Two batteries stand end to end in a shallow tray across a mower that works on 45 degree banks. Something has to hold them down and keep them from tipping out. One per machine, 300 a year.

Together the batteries are 542 mm long, 77 mm wide and 170 mm high, and weigh 19.6 kg. Two upright M6 rods rise from the tray, 278 mm either side of the middle and 19.5 mm behind the batteries' front face. The covers on the battery terminals begin 36.5 mm behind that face and must stay untouched. The tray's lips stop the batteries from sliding at the bottom, but not from tipping forward or back. Allow twice the static load for bumps. Rain and some battery acid may reach it.

On a 45 degree pitch the batteries' weight acts outside their base. The tipping moment is 19.6 × 9.81 × 0.707 × (85 - 38.5) mm = 6.3 N m. The rods pull 57.5 mm ahead of the batteries' rear edge, so holding them from tipping back takes 110 N, or 220 N with bumps. Against tipping forward the rods have only the 19.5 mm to the front edge: 324 N, or 648 N with bumps.

Spread over the 556 mm between the rods, the larger force bends the bar with 45 N m. A flat 2 mm strip of this width would see about 1900 MPa. Folding down a front flange, 20 mm high overall, would bring it to about 210 MPa. That is still too much: DC01 is only sure to stand 140 MPa, so a bump on the way down a bank could bend the bar. The flange is therefore 30 mm high overall, which brings the stress to about 95 MPa, or 120 MPa if the angle is free to give sideways as well. The flange also keeps the batteries' tops from slipping forward from under the bar; it hangs 2 mm ahead of them.

So the bar is an angle in 2 mm DC01, laser cut and bent once, 580 mm long, with two 6.6 mm holes. Its rear edge ends 5 mm short of the terminal covers. Powder coating keeps off rain and acid.

The part in build123d (millimetres):

```python
"""Battery bar. The origin lies midway between the rods, on top of the batteries; +y is the mower's front."""

from build123d import *

SHEET = 2
CLEAR = {3: 3.4, 4: 4.5, 5: 5.5, 6: 6.6, 8: 9, 10: 11, 12: 13}
BATTERY_X = 354
BATTERY_SIZE = (77, 267, 170)
BATTERY_BAR_X, BATTERY_ROD_Y, BAR_W, BAR_FLANGE = 335, 278, 24, 30  # with a flange of 20, a bump down a bank could bend the bar
UP = (Align.CENTER, Align.CENTER, Align.MIN)


def rounded(points, radii):
    """A polygon with some of its corners rounded: radii maps a corner's index to its radius."""
    with BuildSketch(mode=Mode.PRIVATE) as sketch:
        Polygon(*points, align=None)
        for index, r in radii.items():
            fillet(sketch.vertices().sort_by_distance((*points[index], 0))[0], r)
    face = sketch.sketch.face()
    return face if face.normal_at().Z > 0 else -face


def folded(points, t, r):
    """The section of a sheet of thickness t that follows points, bent at the inner radius r."""
    p = [Vector(*q) for q in points]
    ways = [(b - a).normalized() for a, b in zip(p, p[1:])]
    pairs = list(zip(ways[:1] + ways, ways + ways[-1:]))
    mitres = [Vector(-(a + b).Y, (a + b).X) * (t / 2 / (1 + a.dot(b))) for a, b in pairs]
    outline = [q + m for q, m in zip(p, mitres)] + [q - m for q, m in zip(p, mitres)][::-1]
    radii = {}
    for k, (a, b) in enumerate(pairs[1:-1], 1):
        radii[k], radii[len(outline) - 1 - k] = (r, r + t) if a.cross(b).Z > 0 else (r + t, r)
    return rounded([(q.X, q.Y) for q in outline], radii)


y = BATTERY_BAR_X - BATTERY_X + BATTERY_SIZE[0] / 2 + 1.5 * SHEET
with BuildPart() as part:
    extrude(Plane.YZ * folded([(-BAR_W / 2, SHEET / 2), (y, SHEET / 2), (y, SHEET - BAR_FLANGE)], SHEET, SHEET),
        amount=BATTERY_ROD_Y + BAR_W / 2, both=True)
    with GridLocations(2 * BATTERY_ROD_Y, 0, 2, 1):
        Cylinder(CLEAR[6] / 2, SHEET, align=UP, mode=Mode.SUBTRACT)

result = part.part
```
